- Hinged roof over a sheet feeder's turn; it carries the removable pickup unit and opens for jams.
- Datum: hinge axis; x toward the input tray, z up, y from the middle.
- Hinge: 5.2 mm slots in walls at |y| = 116.8 to 119, open to the left until the side covers are fitted and close them. It opens 90 degrees to the left, where two fixed stops face down at z = 2.9, x = 17 to 22, |y| = 110.5 to 113.
- Side covers at |y| = 114; their inner walls end at z = 27 near x = 68.
- Paper lies on a deck at z = 11.5, then turns about (28.5, -9.5) at 21 mm radius.
- Pickup shaft at (49.5, 22.3) in two 8 mm bushes, |y| = 110.2 to 113.2. A pad pushes it up with 2.4 N; users change the unit by hand.
- The unit's arm swings about the shaft. The cover stops it 12 degrees up, where its top corner reaches (67.8, 38.1), and keeps it from dropping when open, by its tails, which end at (35.5, 22.6) when shut.
- The shaft's gear behind needs a roof from x = 16 to 59.5, up to y = 128.
- A sensor lever at x = 45.5, y = 111 must be laid down when shut. Its pivot is at z = 5.5, under a 3 mm wide slot in the deck from x = 31.5 to 46.5.
- Lifting moment when shut: about 105 N mm.
- 40,000 a year.

Opening the cover has to free the paper, so the pickup unit goes up with it. Its bushes snap into seats that open downward through 7 mm mouths, each with a slit jaw. The pad's push then drives them deeper into their seats, and a hand can still pull them out.

The piece is injection moulded in ABS with 2 mm walls; slides form the bush seats and the finger recess. Thin ribs hang from the roof and follow the turn 2.5 mm outside the paper's line, which guides the sheet with little rubbing. The cover is 227 mm wide, 0.5 mm clear of each side cover, and a lobe at the rear roofs the gear.

Two catches are slit out of the side walls. Their sloping barbs stay bent by 0.4 mm under the side covers' inner walls, which pulls the cover down with an estimated 275 N mm against the 105 that lift it. Two heels meet the fixed stops from below at 90 degrees, and a sloping cam lays the sensor lever down.

CAD program (FreeCAD, mm):

```python
"""Jam cover. It carries the pickup unit, so that opening it parts the separation nip and takes the unit's gear out of mesh.

The origin is the scanner's, not the hinge axis, which lies at x = -209.5, z = 92.
"""

import FreeCAD as App
import Part
from FreeCAD import Vector
import math

SIDES = (-1, 1)


def polar(centre, radius, angle):
    return centre[0] + radius * math.cos(math.radians(angle)), centre[1] + radius * math.sin(math.radians(angle))


def bearing(a, b):
    return math.degrees(math.atan2(b[1] - a[1], b[0] - a[0]))


THIN = 2
RIB = 1.6
DRAFT = 0.6
BASE_L = 440
REAR = 157
WINDOW_W = 220
COARSE = 0.6
LID_Z = 64
LID_TOP = 87
HOOD_X, HOOD_LEAN, CHEEK_Y = -214.4, 2, 114
CROWN = [(-216, 122), (-190, 129.7), (-162, 135.3), (-136, 136.7), (-106, 134), (-73, 128.3), (-30, 120.3)]
MOUTH, MOUTH_RAKE, RECESS_W, RECESS_DEPTH, RECESS_Z = (-116, 119), 28, 52, 3, 133.5
THUMB_MARK, THUMB_Z = [(-128, -4), (-128, 4), (-132, 0)], 136.1
PIVOT = (-209.5, 92)
PIVOT_D = 5
JAM_Z = 88.7
JAM_RIB_XS = (-193, -173)
JAM_RIB_Z = 136
HEEL_L, HEEL_W, HEEL_Y, LOBE_X, LOBE_Y = 18.2, 5.8, 110.3, (-193.5, -150), 128  # the open cover's stops; its roof over the separation gear
CATCH_X, CATCH_Z, CATCH_ROOT, SHOULDER_L, JAM_GAP = (-145, -137), 119, 133, 5.5, 0.5
CATCH_PRELOAD = 0.4  # the barbs stay bent by this, and pull the shut cover down on the deck
TRAY_TIP = (72.5, 138.1)
TRAY_TILT = 10.5


def tray_z(x):
    return TRAY_TIP[1] + (x - TRAY_TIP[0]) * math.tan(math.radians(TRAY_TILT))


TURN, TURN_R, PATH_GAP, WALL_Y, WALL_TOP = (-181, 82.5), 21, 2.5, (116.5, 119), 123.5
DECK_Z = TURN[1] + TURN_R
ENTRY = (-115.6, tray_z(-115.6) - 0.6)
HOLLOW = (-151, 101)
GUIDE_RIB_YS = [s * y for s in SIDES for y in (15, 47, 75, 103)]
FEEDER_BOARD_Z = 93
LEVERS = [(-135, 40), (-172, 40), (-164, 111)]
LEVER_Z = FEEDER_BOARD_Z + 4.5
COVER_CAM = [(-7, 4.8), (-7, 0), (-1.5, -2.8), (-1, -2.8), (-0.9, 4.8)]  # from the deck over the cover lever's pivot
SEAT_Y = 110.2
SEAT_MOUTH = 7
BUSH_D = 8
TYRE_W = 22
PICK_D = 20
SEPARATOR = (-160, 114.3)
SUN_TEETH = 22
PLANET_TEETH = 22
PICKUP_TEETH = 24
PLANET_X = COARSE * (SUN_TEETH + PLANET_TEETH) / 2
ARM_L = PLANET_X + COARSE * (PLANET_TEETH + PICKUP_TEETH) / 2
INCLINE = bearing(HOLLOW, ENTRY)
SEPARATOR_H = math.dist(HOLLOW, SEPARATOR) * math.sin(math.radians(bearing(HOLLOW, SEPARATOR) - INCLINE))
ARM_TILT = INCLINE + math.degrees(math.asin((PICK_D / 2 - SEPARATOR_H) / ARM_L))
ARM_LIFT = 12
ARM_CORNER = (20, 13.5)


def rise(points, length, width, start, end):
    """Rectangular blocks from one height to another, narrowing by the draft on the way."""
    height = abs(end - start)
    inset = height * math.tan(math.radians(DRAFT))
    a, b = length / 2, width / 2
    turn = App.Rotation(Vector(1, 0, 0), 90 if end > start else -90)
    blocks = []
    for px, py in points:
        block = Part.makeWedge(-a, 0, -b, inset - b, inset - a, a, height, b, b - inset, a - inset)
        block.Placement = App.Placement(Vector(px, py, start), turn)
        blocks.append(block)
    return Part.makeCompound(blocks)


def across(points, y0, y1, at=(0, 0)):
    """Extrudes an (x, z) section from y0 to y1."""
    corners = [Vector(at[0] + px, y0, at[1] + pz) for px, pz in points]
    return Part.Face(Part.makePolygon(corners + corners[:1])).extrude(Vector(0, y1 - y0, 0))


def hood_form(inset=0):
    """The hood's outside, or with an inset its inside."""
    left = (HOOD_X + inset, LID_TOP)
    crown = [Vector(px, REAR, pz - inset) for px, pz in CROWN]
    curve = Part.BSplineCurve()
    curve.interpolate(crown)
    below = Part.makePolygon([crown[-1], Vector(CROWN[-1][0], REAR, LID_Z), Vector(CROWN[0][0], REAR, LID_Z), crown[0]])
    form = (
        Part.Face(Part.Wire([curve.toShape(), *below.Edges]))
        .extrude(Vector(0, -2 * REAR, 0))
        .common(across([left, (0, LID_TOP), (0, LID_TOP + 55), polar(left, 55, 90 - HOOD_LEAN)], -REAR - 1, REAR + 1))
    )
    if not inset:
        back = min(form.Faces, key=lambda f: f.CenterOfMass.x)
        form = form.makeFillet(0.8, [max(back.Edges, key=lambda e: e.CenterOfMass.z)])
    return form


def mouth(z, inset=0):
    """A point on the jam cover's raked face."""
    return MOUTH[0] - 1.1 * inset - (z - MOUTH[1]) * math.tan(math.radians(MOUTH_RAKE)), z


def jam_form(hood, inset=0, lobe=None):
    deep, top = RECESS_DEPTH + inset, RECESS_Z + 2 * inset
    half = RECESS_W / 2 + inset
    extent = rise([(0, 0)], 2 * BASE_L, 2 * (CHEEK_Y - JAM_GAP - inset), LID_TOP, LID_TOP + 60)
    if lobe:
        extent = extent.fuse(lobe)
    return (
        hood.common(extent)
        .cut(across([mouth(LID_Z, inset), (0, LID_Z), (0, 140), mouth(140, inset)], -REAR, REAR))
        .cut(across([mouth(LID_Z, deep), (0, LID_Z), (0, top), mouth(top, deep)], -half, half))
    )


def below_jam_cover(gap, angle, edge, half_width):
    """What the jam cover leaves free: the turn with a gap round it, as far as that angle, and all below the edge that follows."""
    radius = TURN_R + gap
    low = 180 - math.degrees(math.asin((JAM_Z - TURN[1]) / radius))
    first, middle, last = [polar(TURN, radius, a) for a in (low, (low + angle) / 2, angle)]
    arc = Part.Arc(*[Vector(px, half_width, pz) for px, pz in (first, middle, last)]).toShape()
    outline = [last, *edge, (0, MOUTH[1]), (0, LID_Z), (-BASE_L / 2, LID_Z), (-BASE_L / 2, JAM_Z), first]
    lines = Part.makePolygon([Vector(px, half_width, pz) for px, pz in outline])
    return Part.Face(Part.Wire([arc, *lines.Edges])).extrude(Vector(0, -2 * half_width, 0))


def bush_seat(side, end):
    """A seat with one slit jaw, into which a bush of the pickup unit snaps."""
    half = SEAT_MOUTH / 2
    y0, y1 = side * (SEAT_Y - 1), side * end
    bore = Part.makeCylinder(BUSH_D / 2, end - SEAT_Y + 1, Vector(SEPARATOR[0], y0, SEPARATOR[1]), Vector(0, side, 0))
    sections = [
        [(-half, 0), (-half, -3), (-4.6, -7), (4.6, -7), (half, -3), (half, 0)],
        [(2.8, 0), (4, 0), (4, 14), (2.8, 14)],
        [(6.3, -7), (7.5, -7), (7.5, 14), (6.3, 14)],
    ]
    return bore.multiFuse([across(section, y0, y1, at=SEPARATOR) for section in sections])


edge, arm_stop = CHEEK_Y - 1, polar(SEPARATOR, math.hypot(*ARM_CORNER), bearing((0, 0), ARM_CORNER) + ARM_TILT + ARM_LIFT)
x, z = SEPARATOR
catch = [(CATCH_X[0], MOUTH[1]), (CATCH_X[0], CATCH_Z - 4), (CATCH_X[1], CATCH_Z - 4), (CATCH_X[1], MOUTH[1])]
hood, hood_inside = hood_form(), hood_form(THIN)

room = jam_form(hood_inside, THIN)
for y in GUIDE_RIB_YS:
    rib_end = x - (8.5 if abs(y) < TYRE_W else 6)
    room = room.cut(rise([((rib_end - BASE_L / 2) / 2, y)], rib_end + BASE_L / 2, RIB + 0.2, JAM_RIB_Z, LID_TOP))
room = (
    room.cut(rise([(at, 0) for at in JAM_RIB_XS], RIB, 2 * GUIDE_RIB_YS[-1], JAM_RIB_Z, DECK_Z + 12))
    .cut(rise([(PIVOT[0], s * edge) for s in SIDES], 14, 6.4, JAM_RIB_Z, LID_TOP))
    .cut(rise([(x - 6, s * edge) for s in SIDES], 27, 2 * (edge - SEAT_Y) + 0.3, JAM_RIB_Z, LID_TOP))
    .cut(rise([(PIVOT[0] + 3.5, s * (edge - 5)) for s in SIDES], 2.4, 10, JAM_RIB_Z, LID_TOP))
    .cut(rise([(arm_stop[0], 0)], 3, RIB, JAM_RIB_Z, arm_stop[1]))
)

lobe_x0, lobe_x1 = LOBE_X[0] + JAM_GAP, LOBE_X[1] - JAM_GAP
lobe = across(
    [(lobe_x0, WALL_TOP), (lobe_x1, WALL_TOP), (lobe_x1, LID_TOP + 55), (lobe_x0, LID_TOP + 55)], edge - 1, LOBE_Y - JAM_GAP
).cut(hood_inside)

thumb_mark = Part.makePolygon([Vector(px, py, THUMB_Z) for px, py in THUMB_MARK + THUMB_MARK[:1]])
cover = (
    jam_form(hood, lobe=lobe)
    .cut(room)
    .cut(Part.Face(thumb_mark).extrude(Vector(0, 0, 1)))
    .cut(below_jam_cover(0.6, 90, [(TURN[0] + 2, DECK_Z), (x - 7, DECK_Z), (x - 6, z - 6), (x + 6.4, z - 6), (x + 6.6, MOUTH[1]), *catch], REAR))
    .cut(below_jam_cover(PATH_GAP, 100, [(x - 6, z - 5.3), (x - 5, MOUTH[1])], WINDOW_W / 2))
)

# A sloping cam lays the cover lever down, and follows it into the deck's slot
cam = rise([(0, LEVERS[2][1])], BASE_L, RIB, WALL_TOP, LEVER_Z).common(across(COVER_CAM, -REAR, REAR, at=(LEVERS[2][0], DECK_Z)))
cover = cover.fuse(cam)

# Pivots on shoulders, heels that meet the deck when it is open, and catches
shoulder = [(0, -2.4), (SHOULDER_L, -2.4), (SHOULDER_L, 1), (0, 2.4)]
heel = [(-HEEL_W / 2, 0), (-HEEL_W / 2, 2 - HEEL_L), (0, -HEEL_L), (HEEL_W / 2, -HEEL_L), (HEEL_W / 2, -12), (SHOULDER_L, -3), (SHOULDER_L, 0)]
for s in SIDES:
    pivot = Part.makeCylinder(PIVOT_D / 2, WALL_Y[1] - edge, Vector(PIVOT[0], s * edge, PIVOT[1]), Vector(0, s, 0))
    hook = [(s * edge, CATCH_Z - 3.6), (s * (edge + 2.1 + CATCH_PRELOAD), CATCH_Z - 0.8), (s * edge, CATCH_Z + 1.3 + CATCH_PRELOAD)]
    barb = Part.Face(Part.makePolygon([Vector(CATCH_X[0] + 1.5, py, pz) for py, pz in hook + hook[:1]])).extrude(
        Vector(CATCH_X[1] - CATCH_X[0] - 3, 0, 0)
    )
    cover = (
        cover.cut(bush_seat(s, CHEEK_Y))
        .fuse(pivot)
        .fuse(across(shoulder, s * edge, s * WALL_Y[0], at=PIVOT))
        .fuse(across(heel, s * HEEL_Y, s * (edge + 0.3), at=PIVOT))
        .cut(rise([(at, s * edge) for at in CATCH_X], 1.6, 6, CATCH_Z - 4, CATCH_ROOT))
        .fuse(barb)
    )

result = cover.removeSplitter()
Part.show(result)
```
